A robot's spinning mop pad is 136 mm across with a 36 mm hole, but the disc that drives it presses on the outer part of its back only by a rim between 82 and 86 mm in diameter, which stands 1 mm above the pad's back. This part carries that pressure outward, so that the soft pad also wipes near its edge. The pad's sole is flat out to 122 mm and bears about 3.5 N. A hook-and-loop ring 64 mm across holds the pad inside the rim and must stay free. So must the band round it, out to 78 mm, where water runs through slots in the disc to the pad. The part lives in the pad, wet and washed often; at two a robot, 60,000 are needed a year.

Polypropylene suits a part that is always wet: it takes up no water, and a needle goes through it, so it can be sewn into the pad. A flat ring is enough, and a steel-rule die cuts it from sheet with no mould.

It is 1 mm thick, which fills the step between the pad's back and the disc's rim. The inner diameter of 78 mm puts it fully under that rim and leaves 7 mm to the hook-and-loop ring, just enough to keep the disc's water slots open. The outer diameter of 133 mm reaches past the flat sole's edge and stays 1.5 mm inside the pad's edge, so the hard ring doesn't scrape skirting boards.

The disc's rim presses on the ring but doesn't clamp it, so the ring can dish upward a little outside the rim. How evenly the pad wipes near its edge is still to be tested.

CAD program (FreeCAD, mm):

```python
"""Pad stiffener. Sewn into the pad: it takes the disc's pressure out toward the pad's edge."""

import FreeCAD as App
import Part
from FreeCAD import Vector

STIFFENER_D = (133, 78)
STIFFENER_T = 1

bore = STIFFENER_D[1]
outside = STIFFENER_D[0]
length = STIFFENER_T

result = Part.makeCylinder(outside / 2, length).cut(Part.makeCylinder(bore / 2, length))
Part.show(result)
```
